The job is a guide rod for the small carrier that works a syringe's plunger.

It stands upright in a moulded plastic body. Taking the underside of the body's lower eye as zero, that eye is 6 mm long with a 4.1 mm bore. The upper lug lies from 96 to 99.5 mm and has a reamed 3.97 mm bore. The carrier slides between them in two eyes reamed to 4.03 mm, whose middles are 30.5 mm apart. It goes on before the rod, which is fitted from above.

The drive belt and the plunger pull 16.4 mm apart, with 10 N at most, at up to 540 mm/s. Solvent vapour is always present, and the rod must not work loose or rust. 4,000 a year, one per tower.

The rod must slide freely through three bores and then hold in the fourth. It therefore has two diameters: 3.96 mm ground over the lower 96 mm, and a 4 mm knurled head for the last 4.5 mm. The head bites into the 3.97 mm lug, so no clip or screw is needed, and it stands 1 mm proud.

The carrier has 0.07 mm of play on the ground length. The lower eye only steadies the rod's end, with 0.14 mm.

The offset pull makes 10 x 16.4 = 164 N mm. On a 3.96 mm rod that is at most 164 / 6.1 = 27 MPa, which is low for any steel. Stainless 303 is chosen because it doesn't rust in vapour and turns cleanly.

The rod is turned from bar, knurled, and ground to size. Both ends have 0.5 mm chamfers to lead it through the eyes.

The model, in CadQuery:

```python
"""Plunger rod. Its knurled head bites into the upper lug; the ground length passes the carrier and stands in the lower eye."""

import cadquery as cq

LEAD = 0.5  # chamfer on bores and shaft ends
GUIDE_D = 4
GROUND_D = 3.96
LUG = 3.5
EYE_L = 6
CARRIER_Z = 170
CARRIER_L = 34
PLUNGER_TRAVEL = 56
ROD_EYE_Z = CARRIER_Z - EYE_L
ROD_LUG_Z = CARRIER_Z + CARRIER_L + PLUNGER_TRAVEL
PLUNGER_ROD_L = ROD_LUG_Z + LUG + 1 - ROD_EYE_Z
PLUNGER_ROD_KNURL = LUG + 1

top, r, head, neck = PLUNGER_ROD_L, GROUND_D / 2, GUIDE_D / 2, PLUNGER_ROD_L - PLUNGER_ROD_KNURL
result = (
    cq.Workplane("XZ")
    .polyline([(0, 0), (r - LEAD, 0), (r, LEAD), (r, neck), (head, neck), (head, top - LEAD), (head - LEAD, top), (0, top)])
    .close()
    .revolve(360, (0, 0), (0, 1))
)
```
